When the switch is padlocked, a 6 mm bolt slides through a notched disc on the shaft and locks it. The bolt's tip needs holding just beyond the disc, or a forced shaft will bend it aside. That is this part's job.

Datum: shaft axis; heights from the drive's back. The bolt stands at (29.4, -25.6), 39 from the axis, and moves along its own length. The only firm anchors are two steel tubes, 7 outside, at (30, -43) and (-30, -43); the columns round them end at 72.5, and a cover comes down on top at 74.5. The disc's front face is at 71 and turns. In front of it, up to 74, turns a flag of radius 32.

Reckon with 45 N m on the shaft, either way. 8,000 a year.

45 N m at 39 mm puts 1,150 N on the bolt. A flat link can lead that to the tubes, so the keeper is a blanked plate, 2 thick, which fills the space between columns and cover. It needs no screws and clears the disc by 1.5.

It has two arms, each 12 wide: one joins the tubes, the other goes up from the right tube to the bolt. Round the bolt it comes to 39 - 6 = 33 from the axis, 1 clear of the flag. The inside corner has radius 4.

The bolt's push tries to turn the plate about the right tube, and the left tube answers with about 230 N. Beside the right hole that bends the long arm with 230 N x 56 mm over 48 mm³, about 270 MPa. Mild S235 would yield; C45 holds. The holes are 7.1 for the tubes and 6.5 for the bolt.

The part in build123d (millimetres):

```python
"""Bolt keeper. Holds the bolt's tip just in front of the lock disc, and leads a forced shaft's torque into the two lower spacers. Origin on the shaft axis, level with the plate's back, which lies 72.5 from the drive's back."""

import math
from build123d import *

SIDES = (1, -1)
DRIVE_SCREWS = [(sx * 30, sy * 43) for sx in SIDES for sy in SIDES]
SPACER = 7
BOLT_RADIUS = 39
BOLT_ANGLE = -41
LOCK_BOLT = 6
KEEPER_WIDE = 12
KEEPER_THICK = 2
KEEPER_BORE = LOCK_BOLT + 0.5


def polar(radius, angle, centre=(0, 0)):
    return (centre[0] + radius * math.cos(math.radians(angle)), centre[1] + radius * math.sin(math.radians(angle)))


def bearing(start, end):
    return math.degrees(math.atan2(end[1] - start[1], end[0] - start[0]))


BOLT_AT = polar(BOLT_RADIUS, BOLT_ANGLE)
CUT = Mode.SUBTRACT


def posts(places, diameter, start, end, draft=0, mode=Mode.ADD, plane=Plane.XY, blend=0):
    long, standing = abs(end - start), (Align.CENTER, Align.CENTER, Align.MIN)
    with BuildPart(mode=Mode.PRIVATE) as post:
        if draft:
            Cone(diameter / 2, diameter / 2 - long * math.tan(math.radians(draft)), long, align=standing)
        else:
            Cylinder(diameter / 2, long, align=standing)
        if blend:
            fillet(post.edges().sort_by(Axis.Z)[-1], blend)
    add([plane.location * Pos(x, y, start) * Rot(0 if end > start else 180, 0, 0) * post.solid() for x, y in places], mode=mode)


def holes(places, diameter, start, end, draft=0, plane=Plane.XY, blend=0):
    posts(places, diameter, start, end, draft, CUT, plane, blend)


right, left = DRIVE_SCREWS[1::2]
with BuildPart() as keeper:
    with BuildSketch() as plan:
        for end in (left, BOLT_AT):
            with Locations((Vector(right) + Vector(end)) / 2):
                SlotCenterToCenter(math.dist(right, end), KEEPER_WIDE, rotation=bearing(right, end))
        fillet(plan.vertices().sort_by_distance((right[0] - KEEPER_WIDE / 2, right[1] + KEEPER_WIDE / 2, 0))[0], 4)
    extrude(amount=KEEPER_THICK)
    holes([right, left], SPACER + 0.1, 0, KEEPER_THICK)
    holes([BOLT_AT], KEEPER_BORE, 0, KEEPER_THICK)

result = keeper.part
```
